- Two of these carry the control cabinet of a driverless forklift between the posts of an arch.
- Datum: truck centre line and floor.
- Posts: steel tubes, inner faces at ±410.
- The cabinet fixes at ±300, at heights of 1,230 and 1,475, one pair to each bar, with M8 screws put in from inside the cabinet. It stands 31 mm off the bars.
- Cabinet with contents: about 40 kg, its centre 120 mm from the bars. Allow three times that for floor joints.
- Cable holes of 32 mm in the posts, at heights 1,105 and 1,350, stay free.
- Visible from the mast's side. 300 a year.

The cabinet hangs to the rear of its supports, so it pulls on the upper bar and pushes on the lower one. With 40 kg at 120 mm, the bars 245 mm apart and a factor of three, each fixing point sees about 290 N.

The points lie 110 mm from the posts, which gives 32 N·m. A flat bar of 70 x 10 mm has 1,030 mm³ in its weak direction beside the 8 mm hole: 31 MPa. On edge, against the weight, it is far stronger. S235 is plenty.

The 10 mm thickness also holds the M8 threads directly, so nobody has to reach behind with a nut. The 70 mm height gives a long weld at each post and stays well clear of the cable holes.

Each bar is 820 mm long, a plain rectangle with two holes. Laser cutting puts the holes true to the ends.

CAD program (build123d, mm):

```python
"""Cross bar. Origin on the truck's centre line, at the bar's mid-height, on its face toward the cabinet; y runs toward the mast, z up."""

from build123d import *

SIDES = (1, -1)
POST_W = 40
POST_X = 430
CROSS_H = 70
CROSS_T = 10
CROSS_SCREW_X = 300


def mirrored(points):
    return [(s * x, y) for s in SIDES for x, y in points]


def holes(points, d):
    with Locations(*points):
        Circle(d / 2, mode=Mode.SUBTRACT)


with BuildPart() as part:
    with BuildSketch(Plane.XZ):
        Rectangle(2 * POST_X - POST_W, CROSS_H)
        holes(mirrored([(CROSS_SCREW_X, 0)]), 8)
    extrude(amount=-CROSS_T)

result = part.part
```
